Above the two folding blades of a drone's rotor, this part joins the upper ends of their pivot pins, so that each pin is held on both sides of its blade. The pins stand 74 mm apart. Each steps from 8 mm to a 5.97 mm spigot, 2.7 mm long, with an M4 thread in its end. At 4,500 rpm each pin pulls outward on this part with about 1.2 kN. A 16 mm washer on each blade runs against its underside, which lies level with the pins' shoulders. Nothing limits the height above. It works outdoors, and 600 are needed each year.

This is a tension link between two pins. I mill it from 3 mm of 7075-T6 aluminium, strong for its mass on a part that spins. It is anodised, because bare 7075 pits outdoors, above all beside steel pins.

The 6 mm holes fit the spigots closely. At 3 mm thick, the strap stands 0.3 mm above each 2.7 mm spigot, so the M4 screw clamps it hard on the pin's shoulder and it does not rock. Friction alone does not hold the pull, though: about 3 kN of clamping × 0.15 = 0.45 kN, against 1.2 kN. The strap can slip within its fit as the rotor starts and stops, which loosens a screw with so short a grip, so both screws must have a locking patch.

The ends are 28 mm across and cover the whole 16 mm washer. Between them the strap narrows to 14 mm, blended by 20 mm radii. That waist is the smallest section: 1,200 N / (14 × 3) = 29 MPa. Bearing on the 2.7 mm spigot is 1,200 / (6 × 2.7) = 74 MPa. Both are low for this alloy. Fatigue would start at the edge of a pin hole: the section there carries 1,200 / ((28 − 6) × 3) = 18 MPa, and a pin pulling in so small a hole raises that up to six times, to about 110 MPa. It comes and goes with each flight, and 7075-T6 stands about 160 MPa either way for 500 million cycles, which leaves room. The strap is symmetrical, so it fits either way round and adds no imbalance.

The part in CadQuery (millimetres):

```python
"""Hub strap."""

import cadquery as cq

PIN_D = 6
PIVOT_R = 37
HUB_END_R = 14
STRAP_T = 3
STRAP_WAIST = 14
PIVOTS = [(PIVOT_R, 0), (-PIVOT_R, 0)]

waist = cq.Workplane("XY").rect(2 * PIVOT_R, STRAP_WAIST).extrude(STRAP_T)

strap = (
    cq.Workplane("XY")
    .pushPoints(PIVOTS)
    .circle(HUB_END_R)
    .extrude(STRAP_T)
    .union(waist)
    .edges("|Z")
    .filter(lambda e: abs(abs(e.Center().y) - STRAP_WAIST / 2) < 0.01)
    .fillet(20)
    .faces(">Z")
    .workplane(origin=(0, 0, STRAP_T))
    .pushPoints(PIVOTS)
    .hole(PIN_D)
)

result = strap
```
